Two equal parts, butted face to face on a shaft, form the grooved roller that centres cable under a blade and draws it through. Design one. Lengths count from the butt face.

- The shaft is 12 mm, with a flat 1 mm deep and 11 mm long, centred at 19.5. The part must be locked there and be free to shift a little for centring.
- A frame wall stands at 27.75.
- Cable of 1 to 21 mm must rest on the groove's flanks. It is pulled with up to 250 N and must not slip.
- Above the shaft, at 16.8 and beyond, a carrier comes down to 18.4 mm from the axis.
- The feed must be at least 3 m/min at 60 rpm, even for the thinnest wire.
- Load: 400 N radially on the pair; 16.4 N m in a jam.

The yearly number is 8,000.

Biting into jackets calls for teeth, and milling 18 gaps in each of 8,000 parts is slow. The part is investment cast in 42CrMo4 and its teeth are induction hardened. Bore, flank and butt face are then ground in one holding, so the groove runs true.

The cone rises from 18 to 36 mm diameter at 42° to the butt face. A 21 mm cable touches it 11.7 mm up a flank of 12.1 mm. At 60 rpm, even the groove's bottom feeds 2π × 0.009 × 60 = 3.4 m/min.

The gaps' roots slope outward by 28° from the axis and run out at the back, so the wax pattern's die can draw them. Lands of a little over 1 mm remain.

Behind the teeth the part drops to a 26 mm hub, 5.4 mm below the carrier. It ends at 25.5, short of the wall. An M6 thread at 19.5 takes a set screw onto the flat, and the wall leaves 2.25 mm of shift either way.

CAD program (build123d, mm):

```python
"""Roller."""

from math import cos, radians, sin, tan
from build123d import *

M6 = 6
CHAMFER = 0.5
TEETH = 18
V_ANGLE, V_BOTTOM_D, ROLLER_D = 84, 18, 36
BACK_D, BACK_AT, ROLLER_HUB_D, ROLLER_L, ROLLER_FILLET = 29, 13, 26, 25.5, 1
ROOT_D, ROOT_ANGLE, ROOT_W, GAP_ANGLE, GAP_DEPTH = 15, 28, 1, 40, 6.5
ROLLER_SCREW_AT = 19.5
CREST_AT = (ROLLER_D - V_BOTTOM_D) / 2 * tan(radians(V_ANGLE / 2))
SHAFT_D = 12
HANGING = (Align.CENTER, Align.CENTER, Align.MAX)


def roller_body(stock=0):
    """Half of the V roller, along z from the bottom of the V: a toothed cone and its hub. The casting has stock on the V."""
    root = Plane(origin=(ROOT_D / 2, 0, 0), x_dir=(0, 1, 0), z_dir=(sin(radians(ROOT_ANGLE)), 0, cos(radians(ROOT_ANGLE))))
    with BuildPart() as gap:
        with BuildSketch(root):
            flank = ROOT_W / 2 + GAP_DEPTH * tan(radians(GAP_ANGLE / 2))
            Polygon((ROOT_W / 2, 0), (-ROOT_W / 2, 0), (-flank, -GAP_DEPTH), (flank, -GAP_DEPTH), align=None)
        extrude(amount=BACK_AT + 3, both=True)
    with BuildPart() as roller:
        with BuildSketch(Plane.XZ) as section:
            Polygon((0, 0), (V_BOTTOM_D / 2, 0), (ROLLER_D / 2, CREST_AT), (BACK_D / 2, BACK_AT), (ROLLER_HUB_D / 2, BACK_AT),
                    (ROLLER_HUB_D / 2, ROLLER_L), (0, ROLLER_L), align=None)
            if stock:
                Polygon((0, -stock), ((V_BOTTOM_D + stock) / 2, -stock), (ROLLER_D / 2, CREST_AT - 1.5 * stock),
                        (ROLLER_D / 2, CREST_AT), (0, CREST_AT), align=None)
            chamfer(section.vertices().sort_by_distance((ROLLER_HUB_D, ROLLER_L))[0], CHAMFER)
            fillet(section.vertices().sort_by_distance((ROLLER_HUB_D / 2, BACK_AT))[0], ROLLER_FILLET)
        revolve()
        with PolarLocations(0, TEETH, 180 / TEETH):
            add(gap.part, mode=Mode.SUBTRACT)
    return roller.part


with BuildPart() as roller:
    add(roller_body())
    Hole(SHAFT_D / 2)
    with Locations(Plane.YZ * Pos(0, ROLLER_SCREW_AT)):
        Cylinder(M6 / 2, ROLLER_HUB_D, align=HANGING, mode=Mode.SUBTRACT)

result = roller.part
```
